Cables up to 9 mm thick pass through a robot joint inside this part, which turns with the output and shields them from a motor shaft at 4,040 rpm. Measured rearward from its front end, it is pressed into a 15 mm bore in an aluminium flange (0 to 8.2), passes a 15.3 mm wave washer (8.2 to 9.2) and a 15 mm bearing ring (9.2 to 13.2) that must still slide at 85 °C over a 13 × 1 mm O-ring at 11.2, and runs through the shaft's 13.7 mm bore (14.2 to 46.8). At the rear a sleeve with an M13 × 0.5 thread (47.2 to 54.2) and a 12.42 mm pilot behind it is tightened with 1.5 N m on a shim against the end at 57.2. The maker needs 2,000 a year.

Pressed into aluminium, the tube should expand with it, so it is aluminium too, in 7075-T6. It is drilled and then turned, grooved and threaded against the tailstock, because it is long and thin, and then anodised.

The bore is 10.8 mm and the outside 13 mm. That gives the cables room, leaves a 1.1 mm wall and keeps 0.35 mm from the shaft.

The front end is 15.05 mm for a 0.05 mm press. The bearing's journal is 14.975 mm: warming by 65 K closes the gap to a steel ring by 15 × 11·10⁻⁶ × 65 = 0.011 mm, so the ring still slides. A groove 13.4 mm across and 1.35 mm wide squeezes the O-ring by a fifth.

The rear carries the M13 × 0.5 thread and ends in a plain 12.4 mm pilot 4 mm long, so that the sleeve is centred by a cylinder and not by its thread.

The model, in CadQuery:

```python
"""Output tube. z runs forward from the joint's rear face: the tube's rear end lies at 5.8, and its front end, from which the brief measures, at 63."""

import math
import cadquery as cq

EDGE = 0.2  # break on edges and at seams
LEAD = 0.3  # lead-in of pilots and seats
PRESS = 0.05  # interference of a press fit
HOUSING_L = 36.5
BAND_T = 2.4  # flexspline flange
RING_W = 14.1  # outer ring of the output bearing
INNER_PROUD = 1  # inner ring, ahead of the shoulder
SPLINE_T = 4
FLANGE_T = 6
BORE = 10.8
RING_Z = HOUSING_L + BAND_T
SHOULDER_Z = RING_Z + RING_W
SPLINE_Z = SHOULDER_Z + INNER_PROUD
FLANGE_Z = SPLINE_Z + SPLINE_T
LENGTH = FLANGE_Z + FLANGE_T
TUBE_ORING = (13, 1)
GROOVE_DEEP, GROOVE_WIDE = 0.8, 1.35  # in cords
BEARING_6702 = (15, 21, 4)
WARM_SLIDE = 0.025  # play of the front bearing's inner ring, which still slides when the aluminium tube is warm
FRONT_JOURNAL_D = BEARING_6702[0] - WARM_SLIDE
WASHER_H = 1
BEARING_RELIEF = 1
FLANGE_HUB_D = 20
FLANGE_HUB_L = 3.2
FLANGE_LIP = 1
TUBE_D = 13
TUBE_THREAD_Z = 9.8
TUBE_END_D, TUBE_Z, TUBE_END_Z = 12.4, 5.8, LENGTH - FLANGE_LIP
PLUG_Z = FLANGE_Z - FLANGE_HUB_L
WASHER_Z = PLUG_Z - WASHER_H
FRONT_BEARING_Z = WASHER_Z - BEARING_6702[2]
TUBE_ORING_Z = FRONT_BEARING_Z + BEARING_6702[2] / 2  # closes the sealed bearing's sliding seat against the gear's oil
TUBE_GROOVE_D, TUBE_GROOVE_W = BEARING_6702[0] - 2 * GROOVE_DEEP * TUBE_ORING[1], GROOVE_WIDE * TUBE_ORING[1]


def chamfered(corners):
    """The points (diameter, z) of a closed half section, whose corners may carry a chamfer as a third number."""
    points = []
    for before, (d, z, *size), after in zip(corners[-1:] + corners, corners, corners[1:] + corners[:1]):
        if not size:
            points.append((d, z))
            continue
        for other in (before, after):
            dr, dz = (other[0] - d) / 2, other[1] - z
            share = size[0] / math.hypot(dr, dz)
            points.append((d + 2 * dr * share, z + dz * share))
    return points


JOURNAL_Z = FRONT_BEARING_Z - BEARING_RELIEF / 2
TUBE_SECTION = [
    (BORE, TUBE_Z, EDGE), (TUBE_END_D, TUBE_Z, EDGE), (TUBE_END_D, TUBE_THREAD_Z), (TUBE_D, TUBE_THREAD_Z + LEAD), (TUBE_D, JOURNAL_Z),
    (FRONT_JOURNAL_D, JOURNAL_Z, LEAD), (FRONT_JOURNAL_D, PLUG_Z), (BEARING_6702[0] + PRESS, PLUG_Z + EDGE), (BEARING_6702[0] + PRESS, TUBE_END_Z, LEAD), (BORE, TUBE_END_Z, EDGE)]

groove = (
    cq.Workplane("XY", origin=(0, 0, TUBE_ORING_Z - TUBE_GROOVE_W / 2))
    .circle(FLANGE_HUB_D / 2)
    .circle(TUBE_GROOVE_D / 2)
    .extrude(TUBE_GROOVE_W)
)

tube = (
    cq.Workplane("XZ")
    .polyline([(d / 2, z) for d, z in chamfered(TUBE_SECTION)])
    .close()
    .revolve(360, (0, 0, 0), (0, 1, 0))
    .cut(groove)
)

result = tube
```
